This is the dark window that runs right round a palm-sized toy car, between body and roof. In the car's frame the floor is z = 0, x is measured from the middle and the nose points to -y (mm).

- It stands on the body at z 24.7, on an outline of x ±23.9, y -33.1 to 36.1, corner radius 9.7. The body's locating lips face outward at x ±22.4 and are 1.2 high.
- It carries the roof at z 38.3, on an outline of x ±21.1, y -26.3 to 34.1, radius 9.3. The roof's lip lies 1.5 inside that and hangs down 1.2.
- A body pillar fills the rear: its front edge climbs from y 17.6 at the foot to y 24.8 at z 35, then runs level to the back.
- Infrared receivers at x ±10.7, z 25 need a free view ahead.
- It holds down the mirrors' roots at y -26.2.
- Four roof screws clamp it; the roof carries 0.2 N.
- 30,000 a year.

The piece has to be see-through, dark and stiff enough to be clamped, so it is moulded in smoked polycarbonate. Both outlines are given and the upper one is smaller all round, so the walls lean inward everywhere. That lean is the draft, and the ring leaves a plain two-part tool without slides.

The wall is 1.4 mm, measured level, which leaves 0.1 mm to the lips of body and roof. They locate the band, and the clamp holds it without glue or screws of its own.

Behind the side windows the band is cut to the pillar's line with 0.05 mm to spare. A strip about 3.2 mm high remains above the pillar and keeps the ring closed.

At the windscreen's foot a slot about 29 mm wide and 2.2 mm high gives both receivers an open view, so the smoke tint doesn't dim them. A small hollow blister, blended into the side, rises above each mirror's root.

The part in CadQuery (millimetres):

```python
"""Window band."""

import cadquery as cq

PLAY = 0.1  # a side, between mouldings that only locate each other
BELT_Z = 24.7
WALL = 1.5
DECK_Z = BELT_Z - WALL
SLOT_HALF = 14.6
SLOT_H = 2.2
CABIN_FOOT = (23.9, -33.1, 36.1, 9.7)
CABIN_TOP = (21.1, -26.3, 34.1, 9.3)
CABIN_BULGE = (0.45, -0.4, 0.3, 0)
GLASS = 1.4
PILLAR = [(17.6, BELT_Z), (19.5, 25.4), (20.5, 27), (22.5, 33.2), (23.3, 34.5), (24.8, 35)]  # y, z along its front edge
ROOF_Z = 38.3
MIRROR_Y = -26.2
BLISTER_X, BLISTER_R, BLISTER_TOP, BLISTER_BLEND = 22.1, 1.7, 29.6, 0.6


def plan(outline, z=0, inset=0):
    half, front, rear, radius = outline
    return (
        cq.Sketch()
        .rect(2 * (half - inset), rear - front - 2 * inset)
        .vertices()
        .fillet(radius - inset)
        .moved(cq.Location(cq.Vector(0, (front + rear) / 2, z)))
    )


def cabin(inset=0):
    """The glasshouse from belt to roof. An inset form runs past both."""
    past = 0.15 if inset else 0
    outline = lambda t: tuple(a + (b - a) * t + 4 * c * t * (1 - t) for a, b, c in zip(CABIN_FOOT, CABIN_TOP, CABIN_BULGE))
    sections = [plan(outline(t), BELT_Z + (ROOF_Z - BELT_Z) * t, inset) for t in (-past, 0.5, 1 + past)]
    return cq.Workplane("XY").placeSketch(*sections).loft()


def pillar_zone(grow=0):
    """Where the body rises behind the side windows."""
    toe, knee, low, high, brow, top = ((y - grow, z + grow * (z > BELT_Z)) for y, z in PILLAR)
    return (
        cq.Workplane("YZ")
        .moveTo(toe[0], DECK_Z - 1)
        .lineTo(*toe)
        .threePointArc(knee, low)
        .lineTo(*high)
        .threePointArc(brow, top)
        .lineTo(60, top[1])
        .lineTo(60, DECK_Z - 1)
        .close()
        .extrude(50, both=True)
    )


def slot_zone():
    """The distance sensors' slot at the foot of the windscreen."""
    return (
        cq.Workplane("XZ", origin=(0, -28, 0))
        .polyline([
            (-SLOT_HALF - 0.2, DECK_Z),
            (SLOT_HALF + 0.2, DECK_Z),
            (SLOT_HALF - 0.2, BELT_Z + SLOT_H),
            (0.2 - SLOT_HALF, BELT_Z + SLOT_H),
        ])
        .close()
        .extrude(30)
        .edges("|Y")
        .edges(">Z")
        .fillet(1)
    )


def blister(side, inset=0):
    """The half egg above a mirror's root."""
    return (
        cq.Workplane("XZ")
        .moveTo(0, 0)
        .lineTo(BLISTER_R, 0)
        .ellipseArc(BLISTER_R, BLISTER_TOP - BELT_Z, 0, 90)
        .close()
        .revolve(360, (0, 0, 0), (0, 1, 0))
        .rotate((0, 0, 0), (0, 0, 1), 90 + side * 90)
        .translate((side * (BLISTER_X - inset), MIRROR_Y + inset / 4, BELT_Z))
    )


band = cabin()
for side in (1, -1):
    # the blend runs along the seam between blister and cabin
    band = (
        band.union(blister(side))
        .edges()
        .filter(
            lambda e: BELT_Z + 0.1 < e.Center().z < BLISTER_TOP + 0.1
            and abs(e.Center().x - side * BLISTER_X) < BLISTER_R + 0.1
            and abs(e.Center().y - MIRROR_Y) < BLISTER_R + 0.1
            and e.Length() > 1
        )
        .fillet(BLISTER_BLEND)
    )
    band = band.cut(blister(side, GLASS))

band = band.cut(cabin(GLASS)).cut(pillar_zone(PLAY / 2)).cut(slot_zone())

result = band
```
